Water from a compressed-air filter gathers in this vessel, where the operator must see it, at 1.0 MPa (1.5 MPa proof) and 5 to 50 °C. It seals with a 52x2 O-ring in a 56 mm bore whose ceiling is 11 mm above the rim of a surrounding guard; that rim carries it on a 35° cone, 55.8 mm wide at the top, against 2,460 N. Below, the guard is 51.2 mm in bore, with 8.5 mm wide openings in front and rear from 4.6 to 7.5 mm under the rim to retain it, and a 25.6 mm hole at its foot, 105 mm down; a drain with a 10 mm shank, a 15 mm flange inside, a circlip outside, 4.2 mm below that flange, and a 10x1.5 O-ring passes through the bottom. A ring of vanes, 41.2 mm across, stands inside from the rim to 4 mm below it, and a 39 mm disc hangs inside, 27 mm down. The yearly number is 100,000.

The water must be visible and the pressure is high, so I mould it in clear polycarbonate and keep every load gentle. The wall is about 3 mm: 1.0 × 20.85 / 2.95 = 7.1 MPa round the bowl. The shoulder rests on the guard's cone in compression, with no thread to notch it; I expect 10 to 13 MPa there, still to be tested.

The O-ring groove is 52.7 mm across and squeezes the ring by 17%. Two barbs, 8 mm wide, stand 0.6 mm beyond the guard's bore and snap into its openings, so bowl and guard come off together.

Inside, the wall narrows slightly downward and ends in a conical floor, which leads water to the drain. The drain hole is 10.3 mm, with a pocket of 12.4 mm for its O-ring. The shell's main corners are rounded. Solvents would crack the material, so they must be kept away.

The part in FreeCAD (millimetres):

```python
"""Filter bowl."""

from math import radians, sin, tan
import FreeCAD as App
import Part
from FreeCAD import Vector

SEAL_D = 56
GUARD_D = 56
GUARD_BORE = 51.2
FOOT_D = 25
CONE = 35
BARB_Z = -5.2
BARB_W = 8
CATCH = 0.6
BOWL_L, BOWL_FLOOR, BOWL_GROOVE = 107, -103, 4.3


def slope(degrees):
    return tan(radians(degrees))


def spin(*points):
    """Revolves an outline of (radius, height) or (radius, height, corner radius) about the Z axis."""
    corners = [Vector(p[0], 0, p[1]) for p in points]
    ends, arcs = [], []
    for i, p in enumerate(points):
        here = corners[i]
        if len(p) == 3:
            radius = p[2]
            back = (corners[i - 1] - here).normalize()
            ahead = (corners[(i + 1) % len(corners)] - here).normalize()
            half = back.getAngle(ahead) / 2
            start = here + back * (radius / tan(half))
            end = here + ahead * (radius / tan(half))
            middle = here + (back + ahead).normalize() * (radius / sin(half) - radius)
            arcs.append(Part.Arc(start, middle, end).toShape())
            ends.append((start, end))
        else:
            ends.append((here, here))
    lines = [Part.makeLine(ends[i - 1][1], ends[i][0]) for i in range(len(ends))]
    outline = Part.Wire(Part.sortEdges(lines + arcs)[0])
    return Part.Face(outline).revolve(Vector(0, 0, 0), Vector(0, 0, 1), 360)


def on_cone(r):
    """The point at this radius on the cone by which the guard carries the bowl."""
    return r, (r - SEAL_D / 2 + 0.1) * slope(CONE)


def make_oil_bowl():
    rim, groove, barb = SEAL_D / 2 - 0.1, SEAL_D / 2 - 1.65, GUARD_BORE / 2 + CATCH
    bowl = spin((24.1, 9.5), (rim - 0.5, 9.5), (rim, 8.6), (rim, BOWL_GROOVE + 2.7), (groove, BOWL_GROOVE + 2.7, 0.4), (groove, BOWL_GROOVE, 0.4), (rim, BOWL_GROOVE), (rim, 0),
                (*on_cone(24.8), 3), (23.8, -14, 30), (22.45, -92, 12), (FOOT_D / 2, -102.3, 2), (FOOT_D / 2 - 0.1, -BOWL_L, 2.5), (0, -BOWL_L),
                (0, BOWL_FLOOR), (8.3, BOWL_FLOOR, 1.5), (19.25, -90.5, 10), (21.1, -2, 10), (24, 5, 3))  # conical floor
    # two barbs snap into the guard and turn with it; squeezing the guard's sides frees them
    barbs = spin((24, BARB_Z), (barb, BARB_Z), (barb, BARB_Z - 0.3), (barb - 0.8, BARB_Z - 1.9), (24, BARB_Z - 2.1))
    barbs = barbs.common(Part.makeBox(BARB_W, GUARD_D, GUARD_D, Vector(-BARB_W / 2, -GUARD_D / 2, -GUARD_D / 2)))
    return bowl.fuse(barbs).removeSplitter()


bowl = make_oil_bowl()
bowl = bowl.cut(spin((0, BOWL_FLOOR), (6.6, BOWL_FLOOR), (6.2, BOWL_FLOOR - 0.6), (6.2, BOWL_FLOOR - 2.3), (5.15, BOWL_FLOOR - 2.3), (5.15, -BOWL_L), (0, -BOWL_L)))  # for the drain

result = bowl.removeSplitter()
Part.show(result)
```
